- Catches condensate from a heated rice well; staff pull it out from the front and empty it.
- It stands in a pocket 76 mm wide and 70 mm deep, whose floor falls 1° to the front.
- A spout 10.5 mm across comes forward 16 mm from the pocket's rear wall, 8 mm right of its middle. Its underside is 27 mm above the floor's rear edge.
- A tray's rear wall stands 79 mm in front of the pocket; the tray is taken off first.
- It must hold at least 80 ml of warm, starchy water, and is washed with the other parts.
- 2,000 a year.

The spout sets the height, since the pan has to slide out beneath it. At 22 mm the rim passes with about 5 mm to spare.

The plan is 70 × 80 mm. That leaves 3 mm on each side in the pocket, and about 11 mm stand out in front for the fingers, so it needs no handle. With 2 mm walls it holds about 93 ml to the brim, a little being lost to the floor's slope.

It is a plain tapered box in polypropylene, which takes hot washing. The sides lean 3°, so it drops out of a two-plate mould without slides, and the tool stays cheap. The upright corners, rounded 4 mm inside at the rim and 3 mm at the floor, wipe clean. The edge between floor and walls would hold starch all round if it were sharp, so it is rounded too, 2.5 mm inside and 4.5 mm outside, which keeps the wall at 2 mm and costs about 0.3 ml.

The model, in CadQuery:

```python
"""Drain pan."""

from math import radians, tan
import cadquery as cq

PAN_SIZE = (70, 80, 22)


def oblong(x, y, r):
    return cq.Sketch().rect(x, y).vertices().fillet(r)


def pad(size, r, start, end, draft):
    """The rounded oblong taken from start down to end, narrowing by the draft angle."""
    by = (start - end) * tan(radians(draft))
    low = oblong(size[0] - 2 * by, size[1] - 2 * by, r - by)
    high = oblong(size[0], size[1], r)
    return (
        cq.Workplane("XY")
        .placeSketch(
            low.moved(cq.Location(cq.Vector(0, 0, end))),
            high.moved(cq.Location(cq.Vector(0, 0, start))),
        )
        .loft(ruled=True)
    )


long, deep, high = PAN_SIZE
pan = pad((long, deep), 6, high, 0, 3).cut(pad((long - 4, deep - 4), 4, high, 2, 3))
pan = pan.faces("<Z[1]").edges().fillet(2.5)  # round the floor inside, so that starch wipes off
pan = pan.faces("<Z").edges().fillet(4.5)  # and outside, which keeps the wall at 2

result = pan
```
